This is the lower wing of a wooden toy biplane that children screw together without glue; it lies across a 32 mm wide deck and carries two struts with the upper wing on them. Measured from its middle, the undercarriage's tabs come up 10.5 mm to the left and right and stand 2.1 mm above the deck, while the struts' tabs enter from above at 42.5 mm and are 2.3 mm long; all are 10 x 2.5 mm with the long side fore and aft, and take 2.3 mm screws with 4.6 mm heads in their ends. A hand on the upper wing puts up to 8 N on one strut, a 32.5 mm wide battery holder starts 13 mm behind the middle, the span may not pass 160 mm, and 20,000 are needed a year.

Four tabs have to be gripped by one flat plate, so I cut it from 2.5 mm plywood by laser. The leg tabs then end 0.4 mm and the strut tabs 0.2 mm under the far face, and the screw heads pull on the wing, not on the tabs.

The slots are 10.05 x 2.55 mm: the tabs push in by hand and hardly rock. A 4.6 mm head spans the slot's width.

The chord is 21 mm in the middle. A leg slot leaves 11 mm of it, and there 8 N at 26.5 mm from the deck's edge gives 212 Nmm, or about 18 MPa, which good plywood should bear along its face grain. Across it, thin three-ply bears only about 10 MPa, so the wings must be cut with the face grain along the span.

The rear edge lies 10 mm behind the middle and leaves nearly 3 mm to the battery holder. The front edge is straight for 72 mm and then sweeps back to tips rounded to 3.5 mm, for children's hands. The span comes to 141 mm.

The model, in FreeCAD:

```python
"""Lower wing."""

import math

import FreeCAD as App
import Part
from FreeCAD import Vector

PLY = 2.5
TAB, PLAY = 10, 0.05  # slots are cut to the measured sheet, so that the tabs push in and don't rock
WING_FRONT = 11
WING_BACK = 10
WING_STRAIGHT, WING_TIP, WING_TIP_R = 36, (14, 73), 3.5
STRUT_Y = 42.5
LEG_Y = 10.5


def slots(*places):
    length, width = TAB + PLAY, PLY + PLAY
    return [
        Part.makeBox(length, width, PLY, Vector(px - length / 2, py - width / 2, 0))
        for px, py in places
    ]


slot_ys = [STRUT_Y, LEG_Y]

x, y = WING_TIP
# radius of the arc that leaves the straight leading edge tangentially and ends at the tip
run, rise = x + WING_FRONT, y - WING_STRAIGHT
lead_r = (run**2 + rise**2) / (2 * run)

# point halfway along that arc
half = math.atan2(rise, lead_r - run) / 2
mid_x = -WING_FRONT + lead_r * (1 - math.cos(half))
mid_y = WING_STRAIGHT + lead_r * math.sin(half)

front_right = Vector(-WING_FRONT, -WING_STRAIGHT, 0)
front_left = Vector(-WING_FRONT, WING_STRAIGHT, 0)
tip_left = Vector(x, y, 0)
tip_right = Vector(x, -y, 0)

outline = Part.Wire([
    Part.LineSegment(front_right, front_left).toShape(),
    Part.Arc(front_left, Vector(mid_x, mid_y, 0), tip_left).toShape(),
    Part.Arc(tip_left, Vector(WING_BACK, 0, 0), tip_right).toShape(),
    Part.Arc(tip_right, Vector(mid_x, -mid_y, 0), front_right).toShape(),
])
plate = Part.Face(outline).extrude(Vector(0, 0, PLY))

# upright edges at the two wing tips
tip_edges = [e for e in plate.Edges if e.BoundBox.XMin > x - 0.01]
plate = plate.makeFillet(WING_TIP_R, tip_edges)
plate = plate.cut(slots(*[(0, side * at) for at in slot_ys for side in (-1, 1)]))

result = plate
Part.show(result)
```
